- The front of a furnace's base, leaning back 20°, holds a touch display for a standing user.
- Datum: centre of its face; x right, y up the slope, depth behind the face.
- Glass 320 x 210 x 3, corners R5: centred and flush, on 0.5 mm tape.
- Behind the tape: display 225.5 x 176.5 x 9 with square corners, at x −14, its sockets 7 mm deeper; key board 22 x 156, corners R4, at (115, −4).
- Two bars, 202 long, back the display from depth 14.5: M3 at x −104 and 76, y ±95.
- Side frames, 15 thick, meet it at depth 28: M4 at x ±180.5, y −50 and 65.
- The level deck, 383 wide with R13.5 corners, meets the face at y 109.75, 219 above the bench, and overhangs it by 1.5.
- Earth screw M4: (150, 60), from behind.
- 400 a year.

Glass, bars and side frames seat at different depths, and 400 a year won't pay for a die. So the frame is milled from 6061-T6 plate on both faces and anodised black.

The glass recess is 3.5 mm deep with 0.3 mm of play all round. From behind, a 350 x 208 pocket stops at depth 14.5, where the bars seat; the display's sockets, at 19.5, stay inside the 28 mm frame. An 11 mm web remains under the glass, so the bars' M3 threads can be blind. The pocket leaves 15 mm rims at the sides for the M4 threads.

The display's opening has 0.5 mm of play. A cutter can't leave square corners, so Ø7 reliefs make room for the display's. A 4.45 mm rib parts this opening from the key board's.

The top is bevelled by 20° to lie level under the deck. Front corners of R12 keep the deck's 1.5 mm lip nearly even round them.

The part in OpenSCAD (millimetres):

```openscad
// Front frame.

$fn = 96;

eps = 0.01;

PITCH = [[3, 0.5], [4, 0.7], [5, 0.8], [6, 1.0]];
PLATE_THREAD = 8;
SHORT_THREAD = 7.1;
BASE_W = 380;
CORNER_R = 12;
PLAY = 0.3;  // round panels that lie in a rebate
TILT = 20;
FRAME_L = 219.5;
FRAME_T = 28;
GLASS_W = 320;
GLASS_H = 210;
GLASS_T = 3;
GLASS_R = 5;
TAPE_T = 0.5;
GLASS_SEAT = GLASS_T + TAPE_T;
SCREEN_X = -14;
GROOVE_X = 112;
DISPLAY_W = 225.5;
DISPLAY_H = 176.5;
FRAME_WEB = 14.5;
FRAME_POCKET = [350, 208];
FRAME_POCKET_R = 9;
DISPLAY_PLAY = 0.5;
DISPLAY_RELIEF_D = 7;
DISPLAY_RELIEFS = grid(row(DISPLAY_W - 3, 2), row(DISPLAY_H - 3, 2), [SCREEN_X, 0]);
BAR_XS = [for (x = row(180, 2)) SCREEN_X + x];
BAR_SCREWS = grid(BAR_XS, row(190, 2));
KEY_BOARD = [22, 156];
KEY_BOARD_AT = [GROOVE_X + 3, -4];
SKIN_T = 2;
SIDE_T = 15;
SKIN_X = BASE_W / 2 - SKIN_T;
SIDE_SCREW_X = SKIN_X - SIDE_T / 2;
FRAME_SCREW_YS = [-50, 65];
FRAME_SCREWS = grid([-SIDE_SCREW_X, SIDE_SCREW_X], FRAME_SCREW_YS);
BOARD_INSET = 4;
FRAME_EARTH = [[150, 60]];

function grid(xs, ys, centre = [0, 0]) = [for (x = xs, y = ys) centre + [x, y]];

function row(pitch, count) = [for (k = [0 : count - 1]) pitch * (k - (count - 1) / 2)];

module rounded_rectangle(size, r) {
    offset(r = r)
        square([size[0] - 2 * r, size[1] - 2 * r], center = true);
}

// Holes that go up from a face at height z
module holes(places, z, d, depth) {
    for (p = places)
        translate([p[0], p[1], z - eps])
            cylinder(d = d, h = depth + eps);
}

module blind_threads(places, z, size, depth) {
    pitch = lookup(size, PITCH);
    holes(places, z, size, depth);
    holes(places, z, size - pitch, depth + 2 * pitch);
}

module section() {
    hull() {
        translate([-BASE_W / 2, -FRAME_T])
            square([BASE_W, FRAME_T - CORNER_R]);
        for (x = row(BASE_W - 2 * CORNER_R, 2))
            translate([x, -CORNER_R])
                circle(CORNER_R);
    }
}

module blank() {
    difference() {
        translate([0, FRAME_L / 2 + FRAME_T, 0])
            rotate([90, 0, 0])
                linear_extrude(FRAME_L + FRAME_T)
                    section();
        // The top is bevelled to lie level under the deck
        translate([0, FRAME_L / 2, 0])
            rotate([TILT, 0, 0])
                translate([-BASE_W, 0, -2 * FRAME_T])
                    cube([2 * BASE_W, 2 * FRAME_T, 4 * FRAME_T]);
    }
}

module windows() {
    translate([SCREEN_X, 0])
        square([DISPLAY_W + 2 * DISPLAY_PLAY, DISPLAY_H + 2 * DISPLAY_PLAY], center = true);
    for (p = DISPLAY_RELIEFS)
        translate(p)
            circle(d = DISPLAY_RELIEF_D);
    translate(KEY_BOARD_AT)
        rounded_rectangle([KEY_BOARD[0] + 2 * PLAY, KEY_BOARD[1] + 2 * PLAY], BOARD_INSET);
}

module frame() {
    difference() {
        blank();
        // Glass rebate
        translate([0, 0, -GLASS_SEAT])
            linear_extrude(GLASS_SEAT + eps)
                rounded_rectangle([GLASS_W + 2 * PLAY, GLASS_H + 2 * PLAY], GLASS_R + PLAY);
        // Rear pocket
        translate([0, 0, -FRAME_WEB - FRAME_T])
            linear_extrude(FRAME_T)
                rounded_rectangle(FRAME_POCKET, FRAME_POCKET_R);
        // Display and key board windows
        translate([0, 0, -FRAME_T - eps])
            linear_extrude(FRAME_T + 2 * eps)
                windows();
        blind_threads(BAR_SCREWS, -FRAME_WEB, 3, SHORT_THREAD);
        blind_threads(FRAME_EARTH, -FRAME_WEB, 4, SHORT_THREAD);
        blind_threads(FRAME_SCREWS, -FRAME_T, 4, PLATE_THREAD);
    }
}

frame();
```
